The thumb unit of a hand exoskeleton slides along a curved rail and is clamped by a knurled M3 screw. Design what that screw pulls against. The wearer sets it with one hand, so it must not spin, and it must keep the sliding bracket square to the arc even when slack.

Datum is the rail's outer face, on the screw's axis. The rail is 2.5 mm thick. Its slot is 3.3 mm wide on a 72 mm radius and spans 35.4° between the centres of its round ends; the slider needs 31° of travel. Behind the rail, with 0.1 mm of play, lies the bracket. It has a curved keyway of the same width and radius, 2.3 mm deep. The screw is 304 stainless, comes from behind and ends 4 mm outside the datum face.

Finger torque is 0.3 N·m at most. Five a year, worn on the hand.

This becomes a T-nut whose shank reaches through the slot into the bracket's keyway, so one piece stops both the nut and the bracket from turning. It is turned from 303 stainless bar, and the shank is then milled. Steel suits a small thread that is tightened often, and passivated 303 needs no coating that would wear off in the slot. Dry, it can gall on the 304 screw and seize, so the screw's thread gets a dab of anti-seize grease at assembly, and again whenever it turns roughly.

The shank is curved like the slot and 3.22 mm wide, for 0.08 mm of play. It spans 4.4° between its end centres, which is what the slot leaves after 31° of travel. It is 4.6 mm long: 2.5 through the rail, 0.1 of play and 2 in the keyway, so it can't bottom.

A 4 mm bore lets the screw pass and splits the shank into two keys. The M3 thread sits outside the rail, in a 9 mm flange and a 5.5 mm boss, 3.2 mm long together. Less the cone at the end of the bore, that is nearly six turns, and the screw's tip comes 0.8 mm through.

The part in CadQuery (millimetres):

```python
"""Rail nut. A T-nut. Two keys reach through the front rail's slot into the thumb bracket, so it can't spin, and one hand sets the slider."""

import math
import cadquery as cq

RUN_PLAY = 0.08
RAIL_R = 72
RAIL_T = 2.5
RAIL_SLOT_W = 3.3
RAIL_NUT_FLANGE, RAIL_NUT_BOSS = (9, 0.8), (5.5, 3.2)
SLIDER_PLAY = 0.1
KEY_SWEEP = 2.2
KEY_IN = 2
KEY_BORE = 4


def polar(r, angle, centre=(0, 0)):
    return centre[0] + r * math.cos(math.radians(angle)), centre[1] + r * math.sin(math.radians(angle))


def turned(outline):
    """Revolves an outline of (radius, z) about z."""
    return cq.Workplane("XZ").polyline(outline).close().revolve(360, (0, 0), (0, 1))


def on_rail(r, angle):
    return polar(r, 90 - angle, (0, -RAIL_R))


def rail_key(sweep_angle, width, length):
    """A short length of the rail's slot about the origin, with y outward."""
    inner, outer = RAIL_R - width / 2, RAIL_R + width / 2
    right_tip = polar(width / 2, -sweep_angle, on_rail(RAIL_R, sweep_angle))
    left_tip = polar(width / 2, 180 + sweep_angle, on_rail(RAIL_R, -sweep_angle))
    return (
        cq.Workplane("XY")
        .moveTo(*on_rail(outer, -sweep_angle))
        .threePointArc(on_rail(outer, 0), on_rail(outer, sweep_angle))
        .threePointArc(right_tip, on_rail(inner, sweep_angle))
        .threePointArc(on_rail(inner, 0), on_rail(inner, -sweep_angle))
        .threePointArc(left_tip, on_rail(outer, -sweep_angle))
        .close()
        .extrude(-length)
    )


KEY_L = RAIL_T + SLIDER_PLAY + KEY_IN

RAIL_NUT_OUTLINE = [(RAIL_NUT_BOSS[0] / 2 - 0.3, RAIL_NUT_BOSS[1]), (RAIL_NUT_BOSS[0] / 2, RAIL_NUT_BOSS[1] - 0.3), (RAIL_NUT_BOSS[0] / 2, RAIL_NUT_FLANGE[1]),
                    (RAIL_NUT_FLANGE[0] / 2, RAIL_NUT_FLANGE[1]), (RAIL_NUT_FLANGE[0] / 2, 0)]

# The key bore ends in the drill's cone, and a 3 mm hole goes on through the boss.
cone = (KEY_BORE - 3) / 2 / math.tan(math.radians(59))
bore = turned([(0, -KEY_L), (KEY_BORE / 2, -KEY_L), (KEY_BORE / 2, 0), (3 / 2, cone),
               (3 / 2, RAIL_NUT_BOSS[1] + 1), (0, RAIL_NUT_BOSS[1] + 1)])

result = (
    turned([(0, RAIL_NUT_BOSS[1]), *RAIL_NUT_OUTLINE, (0, 0)])
    .union(rail_key(KEY_SWEEP, RAIL_SLOT_W - RUN_PLAY, KEY_L))
    .cut(bore)
)
```
